A robot's rubber track is tightened by pushing its rear wheel's axle backward. One of these parts at each end of the axle takes the push and is then clamped.

- The axle's end lies behind a 4.8 mm frame plate and has an M10 thread 24 mm deep.
- A horizontal slot in the plate, 10.5 mm wide, lets the axle travel 31 mm.
- An M6 adjusting screw pushes backward at axle height, 6.35 mm outside the plate.
- With the axle fully forward, the block that holds this screw is 15.06 mm ahead of the axle's centre.
- The part may stand out 13.3 mm from the plate, with nothing that can snag.
- At peak pull the track drives each part forward with 2,200 N.
- Exposed to mud and water; 400 a year.

This is a thick washer with a flat front for the adjusting screw. I saw it from 31.75 x 12.7 mm mild steel flat bar, then drill, tumble and powder coat it.

At 30 mm long, it reaches 15 mm ahead of the axle and uses the full travel. Its height of 31.75 mm bridges the 10.5 mm slot with more than 10 mm of bearing on each side.

A 10.5 mm hole with a 22.4 mm countersink takes an M10 screw flush with the face. A hexagon head would stand out 6 mm more and catch on things. An M10 x 35 screw leaves about 17.5 mm in the axle's thread. The 12.7 mm thickness puts the adjusting screw at mid-height of the front face.

CAD program (build123d, mm):

```python
"""Tension slide."""

from collections import namedtuple
from build123d import *

Holes = namedtuple("Holes", "places d depth kind sink", defaults=("plain", 0))  # kind: plain, reamed, tapped; stopped; blind (stopped and tapped)
ON = (Align.CENTER, Align.CENTER, Align.MIN)
PITCH = {3: 0.5, 4: 0.7, 5: 0.8, 6: 1, 8: 1.25, 10: 1.5, 12: 1.5, 16: 1.5, 20: 1.5}  # M12 and up: the fine threads of glands
SLAB = 12.7
SLIDE_SIZE = (30, 31.75)
SLIDE_HOLES = [Holes([Pos(0, 0, SLAB)], 10.5, SLAB, sink=22.4)]


def drill_depth(holes):
    """How deep the tap drill's full diameter goes."""
    return holes.depth + 1.6 * PITCH[holes.d] if holes.kind == "blind" else holes.depth


def drill(*sets):
    """Cuts sets of holes in the piece that is being built. Blind holes end in the drill's point."""
    for holes in sets:
        r, deep = holes.d / 2, drill_depth(holes)
        core = r - PITCH[holes.d] / 2 if holes.kind == "blind" else r
        mouth = [(holes.sink / 2, 0), (r, r - holes.sink / 2)] if holes.sink else [(r, 0)]
        floor = [(core, -holes.depth), (core, -deep)] if holes.kind == "blind" else []
        with BuildSketch(Plane.XZ) as section:
            Polygon((0, -deep - (0.6 * core if holes.kind in ("blind", "stopped") else 0)), *floor[::-1], (r, -holes.depth), *mouth[::-1], (0, 0), align=None)
        tool = revolve(section.sketch, Axis.Z, mode=Mode.PRIVATE)
        with Locations(*holes.places):
            add(tool, mode=Mode.SUBTRACT)


with BuildPart() as slide:
    Box(*SLIDE_SIZE, SLAB, align=ON)
    drill(*SLIDE_HOLES)

result = slide.part
```
